Fitters press this button with a small screwdriver to open a spring clamp in an 800 V terminal. Datum: middle of the channel's mouth; x outward to the wire, y down, z across.

- Channel: x ±1.95, z ±2.0, down to y 6.4. Below that the room widens outward to x 2.55, under a ledge.
- Stop in the channel: a step at y 4.8, from x -1.95 to -0.1.
- Spring: a shelf falling 15° outward, touched near x 2.0, y 10.7. It pushes the button back up. Its loop, 1.7 mm in outside radius about x -1.05, y 8.25, is fitted after the button.
- Side plate: inner face at z 1.6, with a notch from x 0.55 to 2.55 that ends at y 12.2.
- Travel 2.4 mm, then up to 50 N on the stop.
- It goes in through the mouth and must not come out in use.
- V-0, insulating, -40 to 105 °C; 7.2 million a year.

A thin stem has to stay stiff at 105 °C and slide on its channel, so I take glass-filled PBT, V-0, injection moulded. The mould opens across the width. Barb, relief and nose all lie in the profile, and only the crossed screwdriver recess needs a slide.

The head is 3.66 x 3.76 mm, with 0.12 mm of play on each side at the mouth. Its underside at y 2.4 meets the step after 2.4 mm. About 5.4 mm² bear there, so 50 N gives 9 MPa on average.

A barb reaches x 2.43 under the ledge. The head is relieved by 0.3 mm on the opposite side, so the button enters tilted and nothing has to bend. The spring's loop, fitted later, blocks that tilt.

The nose has a 0.4 mm radius and rests on the shelf. Its sides are bevelled, so at full travel it passes behind the side plate below the notch.

CAD program (OpenSCAD, mm):

```openscad
// Pusher. Here y runs up, and the middle of the channel's mouth is at x 12.05, y 18.7, z 0.

$fn = 96;
eps = 0.01;

PITCH = 5.2;
WALL = 0.6;
DRAFT = 0.5;
TOP = 18.7;
LEDGE = 12.3;
CHANNEL_IN = 10.1;
CHANNEL_OUT = 14;
POST_U = 11;
POST_V = 10.15;
BAR_T = 0.9;
CONTACT_U = 18.4;
BAR_END = CONTACT_U + BAR_T;
NOTCH_OUT = 14.6;
SPRING_T = 0.3;
SPRING_R = 1.4;
KNEE_R = 1.2;
LOOP_ANGLE = 166;
NECK_L = 2;
LOOP_V = POST_V + 0.3;  // the middle of the spring's loop
SHELF_SLOPE = 15;
LOOP_R = SPRING_R + SPRING_T;
NECK_SLOPE = LOOP_ANGLE - 90;
NECK = [POST_U, LOOP_V] + turned([0, LOOP_R], -NECK_SLOPE);
KNEE = NECK + turned([NECK_L, KNEE_R], -NECK_SLOPE) - turned([0, KNEE_R], -SHELF_SLOPE);
PLAY = 0.12;
NOSE_R = 0.4;
FLANK_U = 13.05;
CROSS_W = 0.7;
BARB_U = NOTCH_OUT - PLAY;
HEAD_H = 2.6;
HEAD_LAND = 1;
HEAD_RELIEF = 0.3;
PUSHER_W = PITCH - 2 * WALL - 2 * PLAY;
HEAD_U = (CHANNEL_IN + CHANNEL_OUT) / 2;
HEAD_TOP = TOP + 0.2;
NOSE_U = BARB_U - NOSE_R;
NOSE_V = KNEE.y + (NOSE_R - (NOSE_U - KNEE.x) * sin(SHELF_SLOPE)) / cos(SHELF_SLOPE);  // on the spring's shelf
// the nose's sides lead the spring in, and pass behind the side plate
BEVEL_V = NOSE_V + 1.3;
BEVEL_L = 1.8;
BEVEL_DEEP = 0.95;

function turned(v, a) = [v.x * cos(a) - v.y * sin(a), v.x * sin(a) + v.y * cos(a)];

// The unit normal of the edge from a to b, to its left.
function normal(a, b) = [a.y - b.y, b.x - a.x] / norm(b - a);

// Counterclockwise corners, with every edge moved inwards by d.
function inset(corners, d) = let (n = len(corners)) [
    for (i = [0 : n - 1])
        let (p = corners[i],
             m1 = normal(corners[(i + n - 1) % n], p),
             m2 = normal(p, corners[(i + 1) % n]))
        p + d * (m1 + m2) / (1 + m1 * m2)
];

// Counterclockwise corners, extruded down to a depth and narrowing by the mould's draft.
module drafted(corners, depth) {
    n = len(corners);
    polyhedron(
        points = concat(
            [for (p = corners) [p.x, p.y, 0]],
            [for (p = inset(corners, depth * tan(DRAFT))) [p.x, p.y, -depth]]
        ),
        faces = concat(
            [[for (i = [n - 1 : -1 : 0]) i]],
            [[for (i = [0 : n - 1]) n + i]],
            [for (i = [0 : n - 1]) let (j = (i + 1) % n) [i, j, n + j]],
            [for (i = [0 : n - 1]) let (j = (i + 1) % n) [i, n + j, n + i]]
        ),
        convexity = 6
    );
}

BEVEL = [
    [PUSHER_W / 2, BEVEL_V],
    [PUSHER_W / 2 - BEVEL_DEEP, BEVEL_V - BEVEL_L],
    [PUSHER_W / 2, BEVEL_V - 2 * BEVEL_L],
    [PUSHER_W / 2 + eps, BEVEL_V - 2 * BEVEL_L],
    [PUSHER_W / 2 + eps, BEVEL_V]
];

inner = CHANNEL_IN + PLAY;
outer = CHANNEL_OUT - PLAY;
under = HEAD_TOP - HEAD_H;
barb = LEDGE - 0.05;

// barb, head, stem and nose; once fitted, the spring's loop keeps the barb under its ledge
profile = concat(
    [
        [BARB_U, barb], [outer, barb], [outer, HEAD_TOP], [inner, HEAD_TOP],
        [inner, HEAD_TOP - HEAD_LAND], [inner + HEAD_RELIEF, under], [HEAD_U + 0.3, under],
        [FLANK_U, LEDGE]
    ],
    [for (i = [0 : $fn / 2]) let (a = 180 + i * 360 / $fn) [NOSE_U + NOSE_R * cos(a), NOSE_V + NOSE_R * sin(a)]]
);

module pusher() {
    difference() {
        translate([0, 0, PUSHER_W / 2])
            drafted(profile, PUSHER_W);

        translate([BAR_END, 0, 0])
            rotate([0, -90, 0])
                linear_extrude(BAR_END)
                    for (side = [0, 1])
                        mirror([side, 0])
                            polygon(BEVEL);

        // crossed recess for a screwdriver
        translate([HEAD_U, HEAD_TOP, 0])
            rotate([90, 0, 0]) {
                translate([0, 0, -eps])
                    cylinder(h = 0.8 + eps, r1 = 1.3 + eps * (1.3 - 0.4) / 0.8, r2 = 0.4);
                rotate([45, 0, 0])
                    cube([PITCH, CROSS_W, CROSS_W], center = true);
                rotate([0, 45, 0])
                    cube([CROSS_W, PITCH, CROSS_W], center = true);
            }
    }
}

pusher();
```
